Behind the frame of a wall safe, this piece receives the door's three side bolts and must hold them when a crowbar pulls the door outward, with 3.3 kN on each bolt towards the frame. Measured from the frame's rear face and the edge of its opening, the 22 mm bolts lie 22 mm behind the frame, at mid-height and 76 mm above and below, and their tips reach 12.5 mm past the edge; the body's side wall lies 33.1 mm past it, the door's cover swings by 8.6 mm inside it, and similar pieces stand 166.5 mm above and below the middle. Make 2,000 a year, for a dry room, to be fixed to frame and side wall.

A channel of 1.9 mm S235, laser cut and folded, gives a face for the bolts and two legs to weld. It is 320 mm long, which leaves 6.5 mm at each end. Its face stands 5 mm inside the opening's edge, so the bolts pass it by 17.5 mm. The legs are 38.1 mm high overall and end on the side wall; the front one lies flat on the frame.

The holes are 24 mm, 1 mm clear all round for welding scatter and paint. In a 44 mm channel that keeps them 6.2 mm from the bends. Bearing stress is 3,300 / (22 × 1.9), about 80 MPa.

The front bend is the weak place. The load acts 4 mm from the frame's edge; spread over one 76 mm pitch, it gives about 290 MPa, so the bend may yield. If it folds, the bolts land on the frame, which they overlap by 12.5 mm, but only after the door has come out by about 9 mm: their near sides lie 11 mm behind the frame, and the front leg fills 1.9 mm of that.

The model, in CadQuery:

```python
"""Side keeper, lying on its face, with the origin at the middle bolt.

x runs up the safe, y to the back from 22 mm behind the frame, and z to the
side wall from 5 mm inside the opening's edge. SHELL_W is the width of the
safe's body, and JAMB_X the distance from the body's middle to the face.
"""

import cadquery as cq

SHEET = 1.9
SHELL_W = 458
KEEPER_HOLE = 24
JAMB_X, JAMB_L = 189, 320  # side keeper
BOLT_PITCH = 76
BOLT_Z = 22
UP_FROM = (True, True, False)

length = JAMB_L
height = SHELL_W / 2 - SHEET - JAMB_X
holes = [-BOLT_PITCH, 0, BOLT_PITCH]

# Channel with rounded bends
outside = (
    cq.Workplane("XY")
    .box(length, 2 * BOLT_Z, height, centered=UP_FROM)
    .edges("|X and <Z")
    .fillet(2 * SHEET)
)
inside = (
    cq.Workplane("XY", origin=(0, 0, SHEET))
    .box(length, 2 * (BOLT_Z - SHEET), height, centered=UP_FROM)
    .edges("|X and <Z")
    .fillet(SHEET)
)
channel = outside.cut(inside)

# Round holes through the web
keeper_holes = (
    cq.Workplane("XY")
    .pushPoints([(x, 0) for x in holes])
    .circle(KEEPER_HOLE / 2)
    .extrude(SHEET)
)

result = channel.cut(keeper_holes)
```
